A recovery parachute lies under a hatch in an aircraft's roof, and it needs a tray. The pack weighs 19 kg and is 296 mm wide, 440 mm long and 220 mm high; it must slide out upward without catching. A 9 mm floor grid and two 9 mm end grids will be bonded into your part, and the pack wants 6 mm of free room at its sides and ends.

Take the inner face of the roof skin as height zero. The hatch opening is 314 × 503 mm. Four posts with M5 threads face inward, 310 mm apart across the aircraft, 207 mm apart along it and 44 mm below zero. Electronics below reach up to 311 mm under zero.

The launch pushes the pack aft at 8 g. Crews must be able to lift the tray out through the hatch in the field, to reach what lies beneath. Quantity: 20 a year.

The tray has to guide the pack and still come out through the hatch, so I make it a plain U, open at both ends, where the bonded grids close it. It is 309.9 mm wide. That fits between the posts with 0.1 mm to spare and passes the 314 mm opening with 2 mm a side.

The walls are 251 mm high and end level with the roof's inner face. They stand inside the edges of the opening, so the pack never meets a raw skin edge.

One sheet of 1 mm 5052-H32 is laser-cut and folded twice; this alloy takes the 2 mm inside radius without cracking. The length of 470 mm holds the pack, 6 mm at each end and both grids.

At launch 19 × 9.81 × 8 = 1.5 kN goes into four M5 screws. That is 373 N aft on each. The pack's centre lies 87 mm below the screws, so the push also tips the tray: 1491 × 87 / (2 × 207) = 313 N up or down on each screw. The front pair carries the pack's weight on top, 47 N each, which makes 360 N down. Together with the 373 N that is 518 N, and the sheet is pressed with 518 / (5 × 1) = 104 MPa. It yields at about 190 MPa, so it holds. The 5.5 mm holes are drilled in a jig after folding, so that they meet the posts.

The model, in build123d:

```python
"""Parachute bay. Its walls guide the pack past the roof's edge. Four screws free it to lift out through the hatch, for the battery, the fuses and the gas bottle.

z = 0 is the tray's underside, 251 mm below the roof skin's inner face; y runs forward from the tray's aft end.
"""

from build123d import *

ROOF = 1085
HATCH_YS = (1564, 2083)
HATCH_Y = sum(HATCH_YS) / 2
LONGERON_X, LONGERON_Z, LONGERON = 195, 1040, (20, 30, 3)
BAY_Z = 833
BAY_T = 1
BAY_R = 2
BAY_LENGTH = 470
BAY_SCREW_YS = (1720, 1927)
STANDOFF_L = 30


def barrel(start, end, diameter, end_diameter=None, mode=Mode.ADD):
    """A cylinder or cone between two points."""
    run = Vector(end) - Vector(start)
    plane = Plane(origin=start, z_dir=run)
    add(Solid.make_cone(diameter / 2, end_diameter / 2, run.length, plane) if end_diameter else Solid.make_cylinder(diameter / 2, run.length, plane), mode=mode)


def bore(start, end, diameter):
    barrel(start, end, diameter, mode=Mode.SUBTRACT)


def window(xs, ys, radius=0, mode=Mode.SUBTRACT):
    with Locations((sum(xs) / 2, sum(ys) / 2)):
        if radius:
            RectangleRounded(abs(xs[1] - xs[0]), abs(ys[1] - ys[0]), radius, mode=mode)
        else:
            Rectangle(abs(xs[1] - xs[0]), abs(ys[1] - ys[0]), mode=mode)


def pad(xs, ys, radius=0):
    window(xs, ys, radius, Mode.ADD)


def grown(limits, by):
    return limits[0] - by, limits[1] + by


BAY_HALF, BAY_HIGH = LONGERON_X - LONGERON[0] / 2 - STANDOFF_L - 0.05, ROOF - 1 - BAY_Z
BAY_YS = grown((HATCH_Y, HATCH_Y), BAY_LENGTH / 2)

with BuildPart() as part:
    with BuildSketch(Plane.XZ):
        pad((-BAY_HALF, BAY_HALF), (0, 2 * BAY_HIGH), BAY_R + BAY_T)
        window((BAY_T - BAY_HALF, BAY_HALF - BAY_T), (BAY_T, 2 * BAY_HIGH), BAY_R)
        window((-200, 200), (BAY_HIGH, 2 * BAY_HIGH))
    extrude(amount=-BAY_LENGTH)
    for y in BAY_SCREW_YS:
        bore(*((x, y - BAY_YS[0], LONGERON_Z - BAY_Z) for x in (-BAY_HALF, BAY_HALF)), 5.5)

result = part.part
```
